- Turns air pressure into rod force in a 32 mm bore, sealing both ways.
- Datum: rear face, z = 0. The front face must be at z 20 ± 0.05, since this length sets the stroke.
- The rod's 8.96 mm end enters from the front to z 4; a pilot of the same diameter enters 3 mm from the rear.
- Parts with 14 mm faces press on both ends with 5,000 N.
- It carries two lip seals 32 x 24 x 3.25, a split guide ring 32 x 29 x 3.8, a split magnet ring 31 x 25 x 2.8, and a 9 x 1.5 O-ring that seals on the rod.
- 10 bar from either side, about 15 bar while the end cushion works; up to 800 mm/s.
- Made 2,000 times a year.

Everything that must run true, the bore, the outside and all grooves, is turned in one chucking from 6061-T6 bar; the parted end is faced afterwards.

The 20 mm length is filled exactly: end lands of 1.5 mm, seal grooves of 3.5, guide groove of 4, magnet groove of 3, and 1 mm lands between. The most exposed land stands 3.2 mm above the magnet groove. At 15 bar its root sees (1.5 × 3.2² / 2) / (1² / 6) = 46 MPa, so 1 mm is enough.

The outside is 31.4 mm, 0.3 mm clear of the bore all round, so the guide ring touches first and the aluminium doesn't rub. The O-ring sits in an 11.4 mm recess in the front face. Outside its chamfer, 41 mm² is left to take the clamp force, at 122 MPa.

The model, in build123d:

```python
"""Piston."""

from build123d import *

BORE = 32
EDGE = 0.5  # usual chamfer
SMALL_EDGE = 0.3
GLAND_DEPTH = 1.2
GLAND_WIDTH = 2
PISTON_D, PISTON_BORE = 31.4, 9
END_LAND, LAND = 1.5, 1
SEAL_GROOVE_D, SEAL_GROOVE_WIDTH = 24, 3.5
MAGNET_BORE = 25
MAGNET_GROOVE_WIDTH = 3
WEAR_BORE = 29
WEAR_GROOVE_WIDTH = 4
WEAR_Z = END_LAND + SEAL_GROOVE_WIDTH + LAND
MAGNET_Z = WEAR_Z + WEAR_GROOVE_WIDTH + LAND
FRONT_SEAL_Z = MAGNET_Z + MAGNET_GROOVE_WIDTH + LAND
PISTON_LENGTH = FRONT_SEAL_Z + SEAL_GROOVE_WIDTH + END_LAND
PISTON_GROOVES = [  # root diameter, start, width
    (SEAL_GROOVE_D, END_LAND, SEAL_GROOVE_WIDTH),
    (WEAR_BORE, WEAR_Z, WEAR_GROOVE_WIDTH),
    (MAGNET_BORE, MAGNET_Z, MAGNET_GROOVE_WIDTH),
    (SEAL_GROOVE_D, FRONT_SEAL_Z, SEAL_GROOVE_WIDTH),
]
PISTON_GLAND_D = PISTON_BORE + 2 * GLAND_DEPTH
UP = (Align.CENTER, Align.CENTER, Align.MIN)


def half_section(*points, plane=Plane.XZ):
    """Sketch for a revolve, from (diameter, height) points."""
    with BuildSketch(plane) as section:
        Polygon(*[(d / 2, h) for d, h in points], align=None)
    return section.sketch


with BuildPart() as piston:
    Cylinder(PISTON_D / 2, PISTON_LENGTH, align=UP)
    chamfer(piston.edges().filter_by(GeomType.CIRCLE), EDGE)
    for root, start, width in PISTON_GROOVES:
        revolve(half_section((root, start), (BORE, start), (BORE, start + width), (root, start + width)), Axis.Z, mode=Mode.SUBTRACT)
    with Locations(Plane.YX):
        CounterSinkHole(PISTON_BORE / 2, PISTON_BORE / 2 + SMALL_EDGE, PISTON_LENGTH, 90)
    # Recess for the O-ring on the rod
    with Locations((0, 0, PISTON_LENGTH)):
        CounterSinkHole(PISTON_GLAND_D / 2, PISTON_GLAND_D / 2 + SMALL_EDGE, GLAND_WIDTH, 90)

result = piston.part
```
